The stand of a display figure rests on a flat eight-sided ring. Please design the member that cuts off each corner.

Datum: the middle of its outer face, at floor level. Seen from above, the outer edges of its two joints lie 99 mm to each side. At each joint the ring turns by 45° into a square steel tube, 25 x 25 x 2 mm.

An upright steel sleeve, 16 mm outside and 25 mm tall, stands 12.5 mm in from the datum and takes an M10 floor anchor. The sleeve carries the anchor's clamp load; your part passes on a pull of up to 150 N. The ring is closed all round once its last joint is made, and it stands on damp floors. We need 80 a year.

The neighbours are 25 x 25 x 2 mm tube, so the same S355 tube gives flush faces and equal walls to weld. It is sawn to 198 mm along the outer face.

A 45° turn shared between two members makes each mitre 22.5°. Both ends then show the same outline as the tubes they meet.

The sleeve passes right through, top and bottom, in a 16.3 mm hole at mid length. That leaves 0.15 mm all round for fitting and a little over 4 mm of the tube's width on each side for the weld. With the sleeve flush at both faces, the anchor clamps on solid steel and cannot crush the 2 mm walls.

Welding heats the air in a closed ring, and it would blow out through the last seam. A 4 mm vent in the underside, 30 mm from the middle, lets it escape and is hidden once the ring is on the floor. Left open, it would let water from a damp floor into the bare inside of the tube, so the 4 mm hole is filled with polyurethane sealant once the last weld on the stand is cool, as any later weld to the ring would heat its air again. The sealant is struck off flush, so that the ring lies flat, and is painted over with the stand.

The part in build123d (millimetres):

```python
"""Ring corner. The origin is the middle of the tube, 12.5 mm in and 12.5 mm up from the datum; +Y looks out of the ring, +Z up."""

import math
from build123d import *

BOX, BOX_WALL, BOX_R = 25, 2, 3  # square tube of the ring
CUT_PLAY = 0.3  # of a laser-cut hole round what is welded into it
RING_L, RING_W, RING_CORNER, RING_MITRE = 670, 450, 140, 22.5
ANCHOR_D = 16
RING_VENT = 4  # lets hot air out; filled flush with sealant after the last weld on the stand
RING_VENT_X = 30


def box_tube(span, mitre=0):
    """Square tube along X, about its middle; span is its longer face, which looks to +Y."""
    with BuildPart() as tube:
        with BuildSketch(Plane.YZ):
            RectangleRounded(BOX, BOX, BOX_R)
            RectangleRounded(BOX - 2 * BOX_WALL, BOX - 2 * BOX_WALL, BOX_R - BOX_WALL, mode=Mode.SUBTRACT)
        extrude(amount=span / 2, both=True)
        for end in (-1, 1) if mitre else ():
            split(bisect_by=Plane((end * span / 2, BOX / 2, 0), z_dir=(-end, math.tan(math.radians(mitre)), 0)))
    return tube.part


def bore(start, direction, d, depth):
    """A drilled hole, to be taken from the part in hand."""
    return Solid.make_cylinder(d / 2, depth, Plane(start, z_dir=direction))


RING_SPANS = {"side": RING_L - 2 * RING_CORNER, "end": RING_W - 2 * RING_CORNER, "corner": RING_CORNER * math.sqrt(2)}

with BuildPart() as corner:
    add(box_tube(RING_SPANS["corner"], RING_MITRE))
    Hole((ANCHOR_D + CUT_PLAY) / 2)
    add(bore((RING_VENT_X, 0, 0), (0, 0, -1), RING_VENT, BOX), mode=Mode.SUBTRACT)

result = corner.part
```
